Four of these hang a payload deck under a drone's frame. Take the deck's top as z = 0; the frame's underside is at z = 125.3 mm, directly above.

An M3 bolt comes down through the frame and reaches 6.6 mm into your part. An M3 screw comes up through the deck and reaches 6.5 mm in. In between, the part passes through a 10 mm hole in the floor of a plastic cover, 61 mm above the deck, where a rubber grommet must close round it against spray. The cover is already on when the deck is fitted, so only the lower 61 mm can be reached then.

A hard landing pulls with 135 N along each part, and sideways manoeuvres add about 10 N. All four must be the same length, or the deck twists. 600 a year.

Along its length the load is small: 135 N on an M3 thread is 27 MPa. Sideways, 10 N on a post held at both ends bends it with 10 x 63 = 630 N mm, or 19 MPa at 7 mm diameter. The grommet settles the size: 7 mm leaves 1.5 mm of rubber all round in the 10 mm hole, and a plain round bar seals well.

I saw 6061 bar and face both ends on the lathe, since the length sets the deck level. Each end is drilled 12 mm deep and tapped for 9 mm, so neither screw bottoms.

A smooth round post turns with its screw. I add a 2 mm cross hole at 48 mm, below the cover's floor, where a pin can hold it while the screws are tightened. It lies well away from both threads. Anodising finishes it for outdoor use.

The lower end needs a lead-in for the grommet. The cover is pushed up over the posts with its grommets in place, and one that grips a 7 mm rod has a bore of about 6.2 mm. A square end, 0.8 mm wider than that, could cut the rubber or push it out of its hole. So I turn a 0.5 mm chamfer at 45 degrees on that end, which narrows it to 6 mm and lets it enter the bore. The post is fitted with this end down. The grommet slides over the cross hole too, so I deburr the hole's edges.

The model, in FreeCAD:

```python
"""Payload post."""

import FreeCAD as App
import Part
from FreeCAD import Vector

UP = Vector(0, 0, 1)
DOWN = Vector(0, 0, -1)
ARM_Z = 390
CLAMP_H = 20.5
PLATE_T = 1.2
FLOOR_Z = ARM_Z - CLAMP_H
BELLY_TOP = FLOOR_Z - PLATE_T
RAIL_Z = 243
POST_D = 7
POST_LEAD_IN = 0.5  # narrows the lower end to 6 mm, to enter the grommet's 6.2 mm bore

POST_L, POST_TAP, POST_DRILL = BELLY_TOP - RAIL_Z, 9, 12
TOMMY_D, TOMMY_Z = 2, 48  # a pin through this hole holds the post while its screws are tightened; deburred, as the grommet slides over it

post = Part.makeCylinder(POST_D / 2, POST_L)
lower_edge = [e for e in post.Edges if e.CenterOfMass.z < 0.01]
post = post.makeChamfer(POST_LEAD_IN, lower_edge)

for end, inward in ((Vector(0, 0, POST_L), DOWN), (Vector(0, 0, 0), UP)):
    post = post.cut(Part.makeCylinder(1.5, POST_TAP, end, inward))
    post = post.cut(Part.makeCylinder(1.25, POST_DRILL, end, inward))

post = post.cut(Part.makeCylinder(TOMMY_D / 2, 2 * POST_D, Vector(0, -POST_D, TOMMY_Z), Vector(0, 1, 0)))

result = post
Part.show(result)
```
